A landing leg, a 20 mm tube, must be held under the flat body plate of a crop-spraying drone, leaning 15° outward. Take the point where the leg's axis meets the plate's underside as datum, with x outboard: the leg's end stops 10 mm down its axis, and an M3 bolt crosses it at 25 mm. Four M3 clamp screws come down through the plate at x = -9 and 16, y = ±17.5, one more M3 screw at (3.5, 0), and two 3 mm dowels must stand up from the part at (-9, 0) and (16, 0) to locate the frame's clamps. A hose fitting hangs on an M3 screw at the part's side, about 4 mm below the plate. A hard landing pushes up with 145 N at the foot, 382 mm down the leg. The yearly need is 1,200, outdoors, in pesticide mist.

The foot load has a lever of 382 x sin 15° = 99 mm, so the socket must pass 14 N m into the plate. I mill it from 6061-T6 and anodise it against the spray.

A sleeve of 26 mm outside diameter grips the leg over 28 mm. Its section modulus is about 1,100 mm³, so the stress is only 13 MPa. The seat is 20.1 mm, for a stock tube with room for adhesive, and a 3.1 mm hole takes the cross bolt.

The top is a flange, 36 by 44 mm, cut off at 15° so that it lies flat on the plate. It is wide enough to hold all four clamp screws. If the flange tips on its outer edge, the inner pair takes about 175 N each, which M3 threads carry easily.

The dowel holes are 2.98 mm, a press fit, and 3.5 mm deep. They and the plate's screw holes are machined square to the slanted face. A tapped hole in one side takes the hose fitting.

The model, in build123d:

```python
"""Leg socket. Along the leg; the face against the plate is slanted by the splay."""

from build123d import *

LEG_D = 20
SEAT_PLAY = 0.1
DOWEL_M3 = 3.1
LEAD_IN = 0.5
CLAMP_XS = (107, 132)
CLAMP_SCREW_Y = 17.5
DOWEL_SEAT = 2.98
DOWEL_DEPTH = 3.5
SOCKET_SCREW_X = sum(CLAMP_XS) / 2
EAR_W = 44
SPLAY = 15
LEG_TOP_X = 116
SOCKET_D, SOCKET_FLANGE, SOCKET_L, SOCKET_IN, SOCKET_OUT, SOCKET_BOLT = 26, 10, 38, -14, 22, 25
TEE_SCREW, TEE_THREAD = (4, -5.5), 7  # for the hose tee
DOWN = (Align.CENTER, Align.CENTER, Align.MAX)


def turned(*points):
    """A body of revolution about z through (radius, z) points."""
    with BuildPart() as part:
        with BuildSketch(Plane.XZ):
            Polygon(*points, align=None)
        revolve(axis=Axis.Z)
    return part.part


def seat(diameter, depth, both=False):
    """The room of a bore that runs down from z = 0, with its lead-in."""
    r = diameter / 2
    foot = [(r, LEAD_IN - depth), (r + LEAD_IN, -depth)] if both else [(r, -depth)]
    return turned((0, 0), (r + LEAD_IN, 0), (r, -LEAD_IN), *foot, (0, -depth))


def tapped(diameter, depth, beyond=3):
    """The room of a blind thread that runs down from z = 0, with the tap drill so many pitches beyond it."""
    pitch = {3: 0.5, 4: 0.7}[diameter]
    core, end = (diameter - pitch) / 2, depth + beyond * pitch
    return turned((0, 0), (diameter / 2, 0), (diameter / 2, -depth), (core, -depth), (core, -end), (0, -end - 0.6 * core))


def at(point, z_dir=(0, 0, 1), x_dir=None):
    return Location(Plane(origin=point, z_dir=z_dir, x_dir=x_dir))


SOCKET_FACE = Rot(0, SPLAY, 0)
SOCKET_HOLES = [(x - LEG_TOP_X, u * CLAMP_SCREW_Y) for x in CLAMP_XS for u in (-1, 1)]
SOCKET_DOWELS, SOCKET_THREAD, DOWEL_DRILL = [(x - LEG_TOP_X, 0) for x in CLAMP_XS], (SOCKET_SCREW_X - LEG_TOP_X, 0), 2.8


def socket_outline():
    with BuildSketch() as outline:
        with Locations(((SOCKET_IN + SOCKET_OUT) / 2, 0)):
            RectangleRounded(SOCKET_OUT - SOCKET_IN, EAR_W, 3)
    return outline.sketch


with BuildPart() as part:
    extrude(socket_outline(), amount=SOCKET_FLANGE, both=True)
    Cylinder(SOCKET_D / 2, SOCKET_L, align=DOWN)
    split(bisect_by=Plane(SOCKET_FACE), keep=Keep.BOTTOM)
    add(Pos(0, 0, -SOCKET_L) * Rot(180, 0, 0) * seat(LEG_D + SEAT_PLAY, SOCKET_L - SOCKET_FLANGE), mode=Mode.SUBTRACT)
    with Locations(*[SOCKET_FACE * Pos(x, y) for x, y in SOCKET_HOLES]):
        Hole(1.5, 2 * SOCKET_FLANGE)
    with Locations(SOCKET_FACE * Pos(SOCKET_THREAD)):
        Hole(1.5, SOCKET_FLANGE + 2)
    with Locations(*[SOCKET_FACE * Pos(x, y) for x, y in SOCKET_DOWELS]):
        r, core = DOWEL_SEAT / 2, DOWEL_DRILL / 2
        add(turned((0, 0), (r, 0), (r, -DOWEL_DEPTH), (core, -DOWEL_DEPTH), (core, -DOWEL_DEPTH - 0.5), (0, -DOWEL_DEPTH - 0.5 - 0.6 * core)), mode=Mode.SUBTRACT)
    with Locations((0, 0, -SOCKET_BOLT)):
        Cylinder(DOWEL_M3 / 2, EAR_W, rotation=(90, 0, 0), mode=Mode.SUBTRACT)
    add(at((TEE_SCREW[0], EAR_W / 2, TEE_SCREW[1]), (0, 1, 0)) * tapped(3, TEE_THREAD), mode=Mode.SUBTRACT)

result = part.part
```
